This part closes the top of a mower's cutter-motor carrier and hangs the whole deck, 12 N, and 36 N over bumps. Datum: the motor's axis at the carrier's rim. The motor is 52 mm across and rises 33 mm. The rim reaches 51 mm to each side, 80 ahead and 40 behind, with a foam cord. Bosses for 3.9 mm screws, inside the cord and each with its own O-ring, lie at 39 mm each side, 68 ahead and 28 behind, and at 41 mm each side, 22 and 40 ahead; the latter also hold link brackets, whose feet stand 3 mm up. A lifting fork, 14 mm high with a 9.2 mm square hole, hangs 59 mm ahead, its top 99 mm up, held 20 mm behind the hole. The deck must rise 20 mm through it, but not drop out. A 16 mm cable grommet sits 57 ahead, 22 right. Headroom is 50 mm, except at the fork, which hangs in a drum with an open 32 mm bore. Wet clippings and hosing; 30,000 a year.

The plate, the motor's housing and the hanging post can be one moulding, which saves joints that would need sealing. I use glass-filled nylon, since the part sits over a warm motor and carries the deck.

The plate is 3 mm thick, as the brackets' feet require, and lies flat on the rim to squeeze the cord. A dome with a 2.6 mm wall clears the motor by about 2 mm at the side and 3.4 mm on top; at 39 mm high it stays under the 50.

The post is 8.4 mm square at its top, so the fork can't turn on it, and widens slightly downward for draft. A screw and a large washer in its end keep the fork on. At 34 mm below the top it steps out to 12 mm: fork height plus 20 mm of travel. The lower post is hollow, to keep the walls even. A raised duct joins it to the dome and stiffens its root. Held 20 mm off its axis, 36 N bends the post to about 7 MPa.

The part in CadQuery (millimetres):

```python
"""Motor cover. Closes the carrier; its post stands up into the height drum, and hangs in the lift fork by a screw and washer.

The dial on the mower's lid turns this drum, and the fork rides on the drum's ramp. The origin is on the floor under the mower's rear axle:
the brief's datum, the motor's axis at the carrier's rim, is at (0, -89, 73). Ahead is -y, and left is +x."""

import math
import cadquery as cq

DISC_Y = -89
CUT_TRAVEL = 20
LINK_Y = -226
LINK_LENGTH = 106
LINK_X = 52
DIAL_Y, DIAL_Z, CONSOLE_TILT, DIAL_STEP, DIAL_STEPS = -150, 178.5, 5, 36, 4  # degrees a click, clicks each way
CONSOLE = cq.Location((0, DIAL_Y, DIAL_Z), (CONSOLE_TILT, 0, 0))  # the lid's top face, with its origin on the dial's axis
WALL = 3
THIN_WALL = 2.6
FILLET = 1.3
THIN_FILLET = 1
CUTTER_HOLE = 16
RAMP_MID = -10
RAMP_R = 21.5
NUB_R = 2.2
RAMP_LEAD = CUT_TRAVEL * 360 / (DIAL_STEP * DIAL_STEPS)
CARRIER_PLAN, CARRIER_Z, CARRIER_TOP, COVER_SCREWS = (-46, 46, -164, -54), 58.6, 73, [(39, -157), (39, -61)]
BRACKET_SCREW = (-11, 9)
LIFT_POST_Y = -148
COVER_LEAD_AT = (-22, -146)
PILOT = 3.1
CLEAR = 4.4


def pair(points):
    """Each point and its mirror image across the centre line."""
    return [(side * x, y) for x, y in points for side in (1, -1)]


def pad(plan, z0, z1, r, draft, grow=0):
    """A rounded rectangle (x0, x1, y0, y1) at z0, moved outward by grow, extruded to z1 and narrowing by the draft."""
    x0, x1, y0, y1 = plan
    base = cq.Plane(origin=((x0 + x1) / 2, (y0 + y1) / 2, z0), xDir=(1, 0, 0), normal=(0, 0, z1 - z0))
    profile = cq.Sketch().rect(x1 - x0 + 2 * grow, y1 - y0 + 2 * grow).vertices().fillet(r + grow)
    return cq.Workplane(base).placeSketch(profile).extrude(abs(z1 - z0), taper=draft)


CONSOLE_PLANE = cq.Plane(CONSOLE)
COVER_TOP = CARRIER_TOP + WALL
MOTOR_Z, CUTTER_MOTOR = CARRIER_Z + 3.4, (52, 44)
DECK_LINK_Y = LINK_Y + LINK_LENGTH
DECK_BRACKET_SCREWS = [(LINK_X + BRACKET_SCREW[0], DECK_LINK_Y + side * BRACKET_SCREW[1]) for side in (1, -1)]
NUB_OFFSET = NUB_R * math.hypot(1, RAMP_LEAD / (2 * math.pi * RAMP_R))
NUB = CONSOLE_PLANE.toWorldCoords((0, RAMP_R, RAMP_MID + NUB_OFFSET))  # the centre of the fork's nub over the ramp
LIFT_POST_TOP, LIFT_POST, FORK_HEIGHT, DECK_FLOAT = round(NUB.z) - 1, 8.4, 14, 20

top, shoulder = MOTOR_Z + CUTTER_MOTOR[1] + 6, LIFT_POST_TOP - FORK_HEIGHT - DECK_FLOAT
post = (-LIFT_POST / 2, LIFT_POST / 2, LIFT_POST_Y - LIFT_POST / 2, LIFT_POST_Y + LIFT_POST / 2)
duct_top = COVER_TOP + 12


def dome(inset):
    cone = cq.Solid.makeCone(31 - inset, 30 - inset, top - inset - CARRIER_TOP, cq.Vector(0, DISC_Y, CARRIER_TOP))
    return cq.Workplane(obj=cone).faces(">Z").edges().fillet(5 - inset)


def duct(inset):
    """The motor lead's duct; its hollow opens into the post's."""
    return pad((-11, 11, LIFT_POST_Y + 1, DISC_Y), CARRIER_TOP, duct_top - inset, 4, 2, -inset)


cover = (
    pad(CARRIER_PLAN, CARRIER_TOP, COVER_TOP, 12, 2, 5.2)
    .union(dome(0))
    .union(duct(0))
    .union(pad(post, LIFT_POST_TOP, shoulder - 1, 1.5, -0.6))
    .union(pad(post, shoulder, COVER_TOP - 1, 1.5, -1.5, 1.8))
)

# the hollow corners: around the foot, between dome and duct, and between post and duct
foot = cq.selectors.BoxSelector((-40, -160, COVER_TOP - 0.5), (40, -52, COVER_TOP + 0.5))
dome_to_duct = cq.selectors.BoxSelector((-12, -122, COVER_TOP + 1), (12, -115, duct_top + 1))
post_to_duct = cq.selectors.BoxSelector((-8, -150, COVER_TOP + 1), (8, -139, duct_top + 1))
cover = cover.edges(foot + dome_to_duct + post_to_duct).fillet(FILLET)

# the hollows of the dome, the duct and the post
cover = (
    cover.cut(dome(THIN_WALL))
    .cut(duct(THIN_WALL).faces(">Z").edges().fillet(THIN_FILLET))
    .cut(pad(post, shoulder - 3, CARRIER_TOP, 1.5, -1.5, -0.5))
)
bore_top, bore_end = LIFT_POST_TOP - 14.5, shoulder - 4
bore_widening = (bore_top - bore_end) * math.tan(math.radians(1))
cover = cover.cut(
    cq.Workplane(obj=cq.Solid.makeCone(2 + bore_widening, 2, bore_top - bore_end, cq.Vector(0, LIFT_POST_Y, bore_end)))
)

# the screw holes and the cutter lead's hole
cover = cover.cut(cq.Workplane("XY", origin=(0, LIFT_POST_Y, LIFT_POST_TOP)).circle(PILOT / 2).extrude(-12.6))
floor = cq.Workplane("XY", origin=(0, 0, CARRIER_TOP))
cover = cover.cut(floor.pushPoints(pair([*COVER_SCREWS, *DECK_BRACKET_SCREWS])).circle(CLEAR / 2).extrude(WALL))
cover = cover.cut(floor.pushPoints([COVER_LEAD_AT]).circle(CUTTER_HOLE / 2).extrude(WALL, combine=False))

result = cover
```
